A robot's wrist has two actuators whose axes cross at right angles. This part joins the output of the first to the body of the second. Datum: the crossing point; pitch axis along y, roll axis along z.

- Pitch output: face at y = 36, looking toward −y; 16 mm pilot, 2 mm high; four M4 on a 27 mm circle.
- Roll actuator: 44 mm body, 45 mm long, output face down at z = −30. Its mounting face is 9 mm behind that, with a 27 mm spigot and four M3 on a 36 mm circle. The turning output must stay free.
- Three loose cores, together 3.5 mm thick, come out of the pitch output's 12 mm bore and rise beside the roll actuator to its upper end, at z = 15.
- A cover is held by one M3 screw along y, at x = 0, z = −25, from the −y side.
- The pitch drive peaks at 34 Nm; the hand holds 2 kg, up to 127 mm from the pitch axis.
- Used indoors, near food; 2,000 a year.

Two flat faces at right angles, each with a precise bore, suggest an L milled from 6061-T6: both seats can be cut with the piece held once, which keeps the axes square.

Both legs are 8 mm thick. The upright one lies on the pitch output, from y = 36 to 28, and leaves 6 mm to the roll actuator's body, where the cores rise. The pilot bore goes right through to let them out. The level one fills z = −21 to −29, so it ends 1 mm short of the roll output's face. Its edge is just thick enough for the cover's M3 thread.

The legs are 46 mm wide, 1 mm beyond the actuator on each side. At peak torque the level leg is twisted: 34,000 / (0.3 × 46 × 8²) = 38 MPa in shear, well below the alloy's yield in shear of about 0.58 × 240 = 140. Screw heads are sunk 3 mm on both legs, to stay clear of the actuator and of the turning hand.

CAD program (CadQuery, mm):

```python
"""Wrist knuckle."""

import cadquery as cq

PITCH = {3: 0.5}
CLEAR = {3: 3.4, 4: 4.5}
HEAD = {4: 7}  # ISO 4762
MEDIUM_PILOT, MEDIUM_THREAD, MEDIUM_OUTPUT = 16, 4, 27
SMALL_D, SMALL_SPIGOT, SMALL_MOUNT = 44, 27, 36
SEAT_TOP = -1
SEAT_HEADS = -4
LEG = 8
WRIST_SIDE = 36
WRIST_DROP = 30
WRIST_COVER_HOLE = (0, -25)

r, low = SMALL_D / 2 + 1, -WRIST_DROP - SEAT_TOP

side = (
    cq.Workplane("XZ", origin=(0, WRIST_SIDE, 0))
    .polyline([(-r, low), (r, low), (r, r), (-r, r)])
    .close()
    .extrude(LEG)
    .edges("|Y and >Z")
    .fillet(r - 1)
)
base = (
    cq.Workplane("XY", origin=(0, 0, low))
    .polyline([(-r, WRIST_SIDE), (-r, -r), (r, -r), (r, WRIST_SIDE)])
    .close()
    .extrude(LEG)
    .edges("|Z and <Y")
    .fillet(18)
)
p = side.union(base)

# Tapped, and drilled three pitches further.
p = (
    p.copyWorkplane(cq.Workplane("XZ", origin=(0, -r, 0)))
    .pushPoints([WRIST_COVER_HOLE])
    .hole(3, 7)
    .pushPoints([WRIST_COVER_HOLE])
    .hole(3 - PITCH[3], 7 + 3 * PITCH[3])
)

# The holes of a plate on a drive's output: an H7 pilot bore and the bolt circle.
p = (
    p.copyWorkplane(cq.Workplane("XZ", origin=(0, WRIST_SIDE - LEG, 0)))
    .pushPoints([(0, 0)])
    .hole(MEDIUM_PILOT, LEG)
    .polarArray(MEDIUM_OUTPUT / 2, 45, 360, 4)
    .cboreHole(CLEAR[MEDIUM_THREAD], HEAD[MEDIUM_THREAD] + 0.5, 3, LEG)
)

# The holes of a plate that carries a drive: an H7 bore for its spigot, and the bolt circle.
roll_seat = cq.Plane(origin=(0, 0, low), xDir=(1, 0, 0), normal=(0, 0, -1))
p = (
    p.copyWorkplane(cq.Workplane(roll_seat))
    .pushPoints([(0, 0)])
    .hole(SMALL_SPIGOT, LEG)
    .polarArray(SMALL_MOUNT / 2, 45, 360, 4)
    .cboreHole(CLEAR[3], 6, SEAT_TOP - SEAT_HEADS, LEG)
)

result = p
```
